Design the fixed end wall of an outdoor substation house, 300 a year, which stands on a base channel between two posts 1730 mm apart and meets the roof 2217 mm up. The posts' flanges run 40 mm inward, the floor plate starts 44 mm in, and snow puts about 2 kN on the top edge. Behind the wall's middle a partition runs inward, and its 30 mm flange is welded to the wall from foot to top. Measured from the foot and the centre line, seen from outside, a fan vent sits 432 mm to the left and 1812.5 mm up; its cage, 483 x 383 mm, passes through the wall, and its frame takes four 4 mm rivets at 535 x 435 mm. Round the vent a fan box, 620 x 520 mm and 175 mm deep, is welded by its rim to the wall's back. Wood cladding hangs in two fields centred 432 mm either side, on 4 mm rivets at ±282.5 mm from each field's middle, 712, 1213.5 and 2082 mm up (1482 instead of 2082 below the fan), and at ±330 mm, 153.5 and 492.5 mm up.

This wall has to close the gap between the posts, pass the fan's air and carry cladding. One 2 mm sheet of DC01 does it without a seam for rain to find. It is laser-cut, so the vent and all 24 rivet holes come in the same cut as the outline, and no press tool is needed for 300 a year. Flat, the blank measures about 1.8 x 2.2 m. A stock sheet of 1.5 x 3 m is too narrow for it, so wider sheet must be ordered, and the laser's bed must take it.

Both upright edges are folded inward by 36 mm and stand 1 mm off the posts' flanges. Those are 40 mm deep, which leaves a 4 mm ledge for the weld, and the folds stop 8 mm short of the floor plate. They also keep the tall sheet straight. The snow's 2 kN on 1728 x 2 mm is only 0.6 MPa, so buckling matters here, not strength. The partition welded behind the middle leaves at most 864 mm of sheet free between uprights. Even with its top edge unheld, that buckles only at 2.3 x 190,000 x (2 / 864)² = 2.3 MPa, four times the snow's stress. The vent weakens its half near that edge, but the fan box frames it. The 144 mm of sheet above the box, even if held only at its foot, buckles at 190,000 / 4 x (2 / 144)² = 9 MPa. Beside the vent's opening the snow's stress rises to 1000 / (2 x (864 - 491)) = 1.3 MPa, but the strips there are at most 187 mm wide and, even without the box, buckle only at 0.43 x 190,000 x (2 / 187)² = 9 MPa.

The top and bottom edges stay flat, and the lower one stands directly on the channel.

The wall is 1728 mm wide over its folds. At 1730 mm it would be just as wide as the gap and have no play to go in. The 2 mm less leave 1 mm a side for the weld to bridge.

The vent opening is 491 x 391 mm. That gives the cage 4 mm all round and leaves 22 mm from its edge to the rivets' centres.

The part in build123d (millimetres):

```python
"""End wall. Heights count from the underside of the base channel, so the wall's foot is at z = 100. The outer face lies on y = 0."""

from build123d import *

SHEET = 2
BEND_R = 2 * SHEET
RIVET_HOLE = 4.1
BASE_H = 100
EAVE_Z = 2315
WALL_TOP = EAVE_Z + SHEET
WIDE_OPENING = 1060
END_OPENING = 865
WALL_X = END_OPENING - 1  # half the width over the folds; 1 mm a side lets the wall in between the posts
REBATE = 40
SEAM = 4
JAMB_GAP = 3
BIG_VENT = (565, 465)
VENT_RIM = 45
HIGH_VENT_Z = 1680
SLAT_W = 88
SLAT_PITCH = 113
LYING_SLATS = 5
SLAT_COUNT = {WIDE_OPENING: 8, END_OPENING: 7}
FIELD_BOTTOM, FIELD_TOP, MIDDLE_RAIL_Z, LYING_Z = 744, 2250, 1358, 423
END_FIELD_TOPS = (HIGH_VENT_Z - 30, FIELD_TOP)  # no slat stands before the fan's outlet
RAIL_FACE = 27
RAIL_MARGIN = 15
RAIL_RIVET = 41
MIDDLE_RIVET = 31
CAP_TOP = 1098
CAP_FACE = 72
CUT = Mode.SUBTRACT
CENTRE = [(0, 0)]
BOTH = (-1, 1)
WAY = {"X": Vector(1, 0, 0), "Y": Vector(0, 1, 0), "Z": Vector(0, 0, 1)}


def row(count, pitch, middle=0):
    return [middle + (k - (count - 1) / 2) * pitch for k in range(count)]


def grid(us, vs):
    return [(u, v) for u in us for v in vs]


def across(axis, at):
    return {"X": Plane.YZ.offset(at), "Y": Plane.XZ.offset(-at), "Z": Plane.XY.offset(at)}[axis]


def pad(sketch, axis, start, end, mode=Mode.ADD):
    """Extrudes a sketch along an axis."""
    extrude(across(axis, min(start, end)) * sketch, amount=abs(end - start), dir=WAY[axis], mode=mode)


def circles(d, places=CENTRE):
    with BuildSketch() as sketch:
        with Locations(*places):
            Circle(d / 2)
    return sketch.sketch


def rectangles(w, h, places=CENTRE, r=0):
    with BuildSketch() as sketch:
        with Locations(*places):
            RectangleRounded(w, h, r) if r else Rectangle(w, h)
    return sketch.sketch


def outline(corners):
    """A polygon; a third number rounds that corner."""
    if sum(a[0] * b[1] - a[1] * b[0] for a, b in zip(corners, corners[1:] + corners[:1])) < 0:
        corners = corners[::-1]
    with BuildSketch() as sketch:
        Polygon(*(c[:2] for c in corners), align=None)
        for u, v, r in (c for c in corners if len(c) == 3):
            fillet(sketch.vertices().sort_by_distance((u, v, 0))[0], r)
    return sketch.sketch


def folded(line, t, r=None):
    """The section of a bent sheet: line runs along one face, the metal lies to its left, r is the inside radius."""
    r = r or t
    ways = [(Vector(b) - Vector(a)).normalized() for a, b in zip(line, line[1:])]
    face, back = [], []
    for point, a, b in zip(line, ways[:1] + ways, ways + ways[-1:]):
        other = Vector(point) + Vector(-a.Y - b.Y, a.X + b.X) * (t / (1 + a.dot(b)))
        turn = a.cross(b).Z
        radii = ((), ()) if abs(turn) < 1e-6 else ((r + t,), (r,)) if turn > 0 else ((r,), (r + t,))
        face.append((*point, *radii[0]))
        back.append((other.X, other.Y, *radii[1]))
    return outline(face + back[::-1])


def holes(d, axis, start, end, places=CENTRE):
    pad(circles(d, places), axis, start, end, CUT)


def leaf_width(opening):
    return opening - JAMB_GAP - SEAM / 2


def leaf_middle(opening):
    return SEAM / 2 + leaf_width(opening) / 2


FAN_AT = (-leaf_middle(END_OPENING), HIGH_VENT_Z + BIG_VENT[1] / 2)


def vent_rivets(size, u=0, z=0):
    return grid(row(2, size[0] - 30, u), row(2, size[1] - 30, z))


def vent_opening(size, u, z):
    pad(rectangles(size[0] - 2 * VENT_RIM + 16, size[1] - 2 * VENT_RIM + 16, [(u, z)], 2), "Y", 0, SHEET, CUT)
    holes(RIVET_HOLE, "Y", 0, SHEET, vent_rivets(size, u, z))


def rail_length(count):
    return (count - 1) * SLAT_PITCH + SLAT_W + 2 * RAIL_MARGIN


def rail_rivets(count):
    return row(2, (count - 2) * SLAT_PITCH if count > 1 else SLAT_W + RAIL_MARGIN + 1)


def screen_rivets(count, lock=False, top=FIELD_TOP):
    edge = RAIL_FACE + RAIL_RIVET
    places = grid(rail_rivets(count), (FIELD_BOTTOM + edge, MIDDLE_RAIL_Z - RAIL_FACE / 2 - MIDDLE_RIVET, top - edge))
    places += grid(row(2, rail_length(count) - 2 * edge), [LYING_Z + z for z in rail_rivets(LYING_SLATS)])
    if lock:  # only for a door with a lock, not for this wall
        places[1] = (places[1][0] + SLAT_PITCH, places[1][1])
        places += grid([row(count, SLAT_PITCH)[0] + u for u in rail_rivets(1)], [CAP_TOP - CAP_FACE - RAIL_RIVET])
    return places


with BuildPart() as wall:
    pad(folded([(-WALL_X, REBATE - 4), (-WALL_X, 0), (WALL_X, 0), (WALL_X, REBATE - 4)], SHEET, BEND_R), "Z", BASE_H, WALL_TOP)
    holes(RIVET_HOLE, "Y", 0, SHEET, [(side * leaf_middle(END_OPENING) + u, z) for side, top in zip(BOTH, END_FIELD_TOPS) for u, z in screen_rivets(SLAT_COUNT[END_OPENING], top=top)])
    vent_opening(BIG_VENT, *FAN_AT)

result = wall.part
```
